- Job: one of four equal sides of a welding table's square top. It frames the top, holds the ends of grate bars and supports a brick tray.
- Datum: centre of the table, at work surface height.
- Bars 615 mm long fit between opposite sides, so the inner face is 307.5 mm from centre. Bar tops are at 0 and bar undersides 40 mm down.
- The tray's underside rests 45 mm down.
- Legs, 40 mm square, press from below at 50 mm down. Their centres are 285 mm from both centre lines.
- The whole top must fit in 700 x 700 mm.
- Load: 1,000 N at the middle of a side, between legs 570 mm apart.
- Hands and clothing brush the corners. Sparks and hot dross land on it.
- 1,200 a year.

The side has to be a wall for the bar ends and a shelf between tray and legs. The tray seat and the leg tops are 5 mm apart, so the shelf is 5 mm thick. Rolled angle 50 x 50 x 5 in S235 gives both in one stock section.

The shelf must cover a leg whose inner face is 265 mm from centre. The 50 mm flange reaches in to 262.5 mm, and the outer face stands at 312.5 mm, so the top measures 625 mm.

At midspan, 1,000 × 570 / 4 = 142.5 N·m on about 3,150 mm³ gives 45 MPa. That leaves ample room for the sideways bending of an angle.

Each piece is sawn with a 45° mitre at both ends, so one part serves all four sides. The outside corners are dressed to 5 mm radius after welding, so that they don't catch.

The part in CadQuery (millimetres):

```python
"""Rim angle. Along x with the heel on the axis: ledge toward +y, upright toward +z.

The table's centre at work surface height is at (0, 312.5, 50) here.
"""

import cadquery as cq

TOP = 625
ANGLE = 50
ANGLE_T = 5  # drawn without the rolled root and toe radii
CORNER_R = 5  # the outside corner weld, as dressed

rim = (
    cq.Workplane("YZ")
    .polyline(
        [
            (0, 0),
            (ANGLE, 0),
            (ANGLE, ANGLE_T),
            (ANGLE_T, ANGLE_T),
            (ANGLE_T, ANGLE),
            (0, ANGLE),
        ]
    )
    .close()
    .extrude(TOP / 2, both=True)
)

# Mitred ends, each with half of a rounded corner
frame = (
    cq.Workplane("XY")
    .box(TOP, TOP, ANGLE, centered=(True, False, False))
    .edges("|Z")
    .fillet(CORNER_R)
)
mitre = (
    cq.Workplane("XY")
    .polyline([(-TOP / 2, 0), (TOP / 2, 0), (0, TOP / 2)])
    .close()
    .extrude(ANGLE)
)

result = rim.intersect(frame.intersect(mitre))
```
